A proportional gas valve must move by hundredths of a millimetre without sticking, so its plunger may touch no wall. Two of these springs carry it, 10 mm apart, and have to let it rise 0.5 mm while holding it sideways.

Inside, each spring sits on a 5.03 mm shank, between faces of 8 mm diameter. Outside, it lies in a 17 mm bore, between rings that start at 15 mm diameter. It is flat when the valve is shut.

The plunger has 0.3 mm of air all round, and the magnet pulls it sideways with about 16 N per mm off centre. At full lift the magnet pulls with an estimated 7 N, of which the closing spring already takes 4.8 N.

The valve works for weeks in dry gas at -10 to 70 °C, oxygen included, though that only up to 60 °C. With two per unit, we need 4,000 a year.

Soft along the axis and stiff across it: a thin slit disc does both. Three stepped slits leave three arms, 1.6 mm wide, that run round between hub and rim. The slits keep 0.2 mm from the clamped hub and 0.1 mm from the clamped rim.

At 0.1 mm thick, each spring has an estimated 1.1 N/mm, so the pair takes 1.1 N at full lift, within the 2.2 N left. Stiffness grows with the cube of thickness: at 0.15 mm the pair would take 3.7 N and the valve would not open fully.

The stress is estimated at 620 MPa, still to be tested, which calls for hard-rolled 301. The disc is laser-cut. Rim and hole are then ground to 16.97 and 5.05 mm, because they centre the plunger, and electropolishing smooths the cut edges.

The arms turn the plunger slightly as it lifts, so both springs must lie the same way up. Assembly needs a jig for that.

The model, in build123d:

```python
"""Flat spring."""

from build123d import *

BORE_D = 17
FIT = 0.03  # a pilot's play in its bore
PILOT_D = BORE_D - FIT
LEAF_T = 0.1
SLIT_W = 0.8
SLIT_RADII = (4.6, 7)
SLIT_ARC = 96
LEAF_HOLE = 5.05
CUT = Mode.SUBTRACT

inner, outer = SLIT_RADII
with BuildSketch() as slit:
    with BuildLine(mode=Mode.PRIVATE) as arcs:
        CenterArc((0, 0), inner, -SLIT_ARC, SLIT_ARC)
        CenterArc((0, 0), outer, 0, SLIT_ARC)
    for arc in arcs.edges():
        SlotArc(arc, SLIT_W)
    SlotCenterPoint(((inner + outer) / 2, 0), (outer, 0), SLIT_W)
with BuildPart() as spring:
    with BuildSketch():
        Circle(PILOT_D / 2)
        Circle(LEAF_HOLE / 2, mode=CUT)
        with PolarLocations(0, 3):
            add(slit.sketch, mode=CUT)
    extrude(amount=LEAF_T)

result = spring.part
```
